Inside a mower's dry tub a 1.3 kg battery pack must stay put when the machine is knocked or turned over for service, and a dealer must be able to change it. The pack is 134 mm wide, 60 mm deep and 70 mm high, with a foam pad 110 × 24 × 3 mm along the middle of its top. It stands in a cradle on the tub's floor, which reaches 11 mm up its sides with 0.5 mm of play and keeps it from sliding. Two plastic bosses for 4.2 mm tapping screws stand beside it, 85 mm to either side of its centre, with their tops 15 mm above its underside. Three times its weight, about 40 N, may pull it away from the floor. The nearest part of the lid is 14 mm above the pack, and 3,000 are needed a year.

This is a simple hold-down, and 3,000 a year don't justify a press tool, so it is cut by laser and bent to a hat from 2 mm aluminium 5052-H32, which bends without cracking and doesn't rust.

The strap is 24 mm wide, like the pad. Inside it measures 138 mm, which leaves 2 mm at either side of the pack. Its top lies 57 mm above its feet, or 2 mm above the pack, so it squeezes the 3 mm pad by 1 mm and holds the pack without rattling.

With 40 N in the middle of a 138 mm span, and no help from the bends, the stress is 40 × 138 / 4 / 16 = 86 MPa, under half the yield strength. The feet reach 93 mm from the centre, and their 5 mm holes give the screws some play.

CAD program (FreeCAD, mm):

```python
"""Battery strap. x = y = 0 is the pack's centre, and z counts from the ground under the mower: the pack's underside lies at 97, the bosses' tops at 112."""

import FreeCAD as App
import Part
from FreeCAD import Vector

SIDES = (1, -1)
STRAP_W, STRAP_T, STRAP_X, STRAP_END, STRAP_SCREW_X, STRAP_Z, STRAP_TOP = 24, 2, 69, 93, 85, 112, 169


def edges_at(shape, corners):
    """The edges along y that run through the given (x, z) corners."""
    points = [Vector(x, 0, z) for x, z in corners]
    return [e for e in shape.Edges if any((e.CenterOfMass - p).Length < 0.01 for p in points)]


t = STRAP_T
under = [(-STRAP_END, STRAP_Z), (-STRAP_X, STRAP_Z), (-STRAP_X, STRAP_TOP),
         (STRAP_X, STRAP_TOP), (STRAP_X, STRAP_Z), (STRAP_END, STRAP_Z)]
over = [(STRAP_END, STRAP_Z + t), (STRAP_X + t, STRAP_Z + t), (STRAP_X + t, STRAP_TOP + t),
        (-STRAP_X - t, STRAP_TOP + t), (-STRAP_X - t, STRAP_Z + t), (-STRAP_END, STRAP_Z + t)]
points = [Vector(x, -STRAP_W / 2, z) for x, z in under + over]
strap = Part.Face(Part.makePolygon(points + points[:1])).extrude(Vector(0, STRAP_W, 0))

# Bends: radius t inside, 2 * t outside
inside = [(sx * (STRAP_X + t), STRAP_Z + t) for sx in SIDES] + [(sx * STRAP_X, STRAP_TOP) for sx in SIDES]
outside = [(sx * STRAP_X, STRAP_Z) for sx in SIDES] + [(sx * (STRAP_X + t), STRAP_TOP + t) for sx in SIDES]
strap = strap.makeFillet(t, edges_at(strap, inside))
strap = strap.makeFillet(2 * t, edges_at(strap, outside))

# Screw holes
for sx in SIDES:
    strap = strap.cut(Part.makeCylinder(5 / 2, 4, Vector(sx * STRAP_SCREW_X, 0, STRAP_Z - 1)))

result = strap
Part.show(result)
```
